- Insulates the underside of a round cold pot that keeps reagents at 2 to 8 °C in a room of up to 28 °C.
- Datum: the pot's axis and underside. The pot is 326 mm across, and a 10 mm foam jacket round it ends level with the underside.
- What reaches into it or through it: a 29.8 mm collar on the axis, 4 mm deep; four 20 mm posts at radius 135 (45°, 135°, 225°, 315°); two 20 mm bosses at radius 125 (10° and -10°).
- Two cold blocks, 40 mm radially by 60 mm across, 12 mm thick, at radius 125 (180° and 270°). Moist air must not reach their sides.
- Heat sinks lie 16 mm below the pot. An 8 mm gasket on each must be squeezed by 1 to 3 mm against this part.
- 400 a year; it is bonded on.

Thickness comes from the gasket: 16 mm less 10 leaves 6, so the 8 mm gasket is squeezed by 2. At 10 mm and 0.035 W/m K the floor leaks about 0.3 W/K, or 7 W at 23 K.

The foam is closed-cell, because water condenses on anything cold here and would soak an open one. It is a flat piece with nine openings, so a steel-rule die cuts it in one stroke, and the die costs little enough for 400 a year.

The outside is 346 mm, so it also covers the jacket's lower edge. The two windows are cut to the blocks' own size, 40 x 60 mm, and fit tight to keep moist air off the metal. Posts and bosses get 21 mm holes, half a millimetre all round, so the sheet drops on without tearing. The centre hole is 32 mm and clears the collar.

The part in CadQuery (millimetres):

```python
"""Pot floor foam. z = 0 is its own underside; the pot's underside lies on its top, at z = 10."""

from math import cos, radians, sin
import cadquery as cq


def polar(r, angle, about=(0, 0)):
    return about[0] + r * cos(radians(angle)), about[1] + r * sin(radians(angle))


def ring(r, count, first=0):
    return [polar(r, first + 360 * k / count) for k in range(count)]


POT_R = 161
POT_T = 2
FOAM_T = 10
POT_POSTS, POT_DRAIN, POT_SENSOR, POST_D = ring(135, 4, 45), polar(125, 10), polar(125, -10), 20
PELTIER = 40
COLD_BLOCK_LENGTH = 60


def make_pot_floor_foam():
    return (
        cq.Workplane("XY")
        .circle(POT_R + POT_T + FOAM_T)
        .circle(16)
        .extrude(FOAM_T)
        .faces(">Z")
        .workplane(origin=(0, 0, 0))
        .polarArray(125, 180, 90, 2)
        .rect(PELTIER, COLD_BLOCK_LENGTH)
        .cutThruAll()
        .pushPoints(POT_POSTS + [POT_DRAIN, POT_SENSOR])
        .hole(POST_D + 1)
    )


result = make_pot_floor_foam()
```
